I need a mount for a limit switch on top of a slotted beam. The beam is 30 mm wide and has one 8.2 mm T-slot along the middle of its top face, which is the datum. The switch body is 50 long, 30 wide and 16 thick, with its plunger axis at half thickness. That axis must be 20 mm above the beam and point along it. Two M4 screws go down through the switch, 20 mm apart across the beam and 10 mm behind its front edge. The roller must be set to a 0.5 mm gap from a cam at assembly, by moving the whole switch along the beam. The only load is the switch's own spring. One needed.

The height follows from the switch: 20 mm less half its 16 mm body leaves a block 12 mm thick. Its plan is the switch's own, 50 × 30 mm, so nothing stands out past switch or beam.

It is milled from 6061-T6 plate, all from the top face. The load is tiny, and the thickness is only there to set the height and hold thread.

Two M5 screws on the centre line, 22 and 42 mm behind the front edge, go into nuts in the beam's slot. Loosened, they let the block slide to set the 0.5 mm gap, and two in line keep it from turning. Their 5 mm heads are sunk 6 mm deep, so the switch lies flat over them. The switch is therefore fitted after the gap has been measured off and the block tightened.

The two M4 threads go right through.

The part in CadQuery (millimetres):

```python
"""Switch block."""

import cadquery as cq

CLEAR = {3: 3.4, 4: 4.5, 5: 5.5, 6: 6.6, 8: 9}
COUNTERBORE = {4: 8, 5: 9.5, 6: 11, 8: 14}
SWITCH_L = 50
SWITCH_W = 30
SWITCH_HOLES = 20
SWITCH_HOLES_BACK = 10
SWITCH_BLOCK_T, SWITCH_BLOCK_SUNK, SWITCH_BLOCK_BACKS = 12, 6, (22, 42)

SWITCH_SCREWS = [(-SWITCH_HOLES_BACK, s * SWITCH_HOLES / 2) for s in (1, -1)]
SWITCH_BLOCK_SCREWS = [(-back, 0) for back in SWITCH_BLOCK_BACKS]


def make_switch_block():
    return (
        cq.Workplane("XY", origin=(-SWITCH_L / 2, 0, 0))
        .box(SWITCH_L, SWITCH_W, SWITCH_BLOCK_T, centered=(True, True, False))
        .edges("|Z")
        .fillet(2)
        .faces(">Z")
        .workplane(origin=(0, 0, 0))
        .pushPoints(SWITCH_BLOCK_SCREWS)
        .cboreHole(CLEAR[5], COUNTERBORE[5], SWITCH_BLOCK_SUNK)
        .faces(">Z")
        .workplane(origin=(0, 0, 0))
        .pushPoints(SWITCH_SCREWS)
        .hole(4)
    )


result = make_switch_block()
```
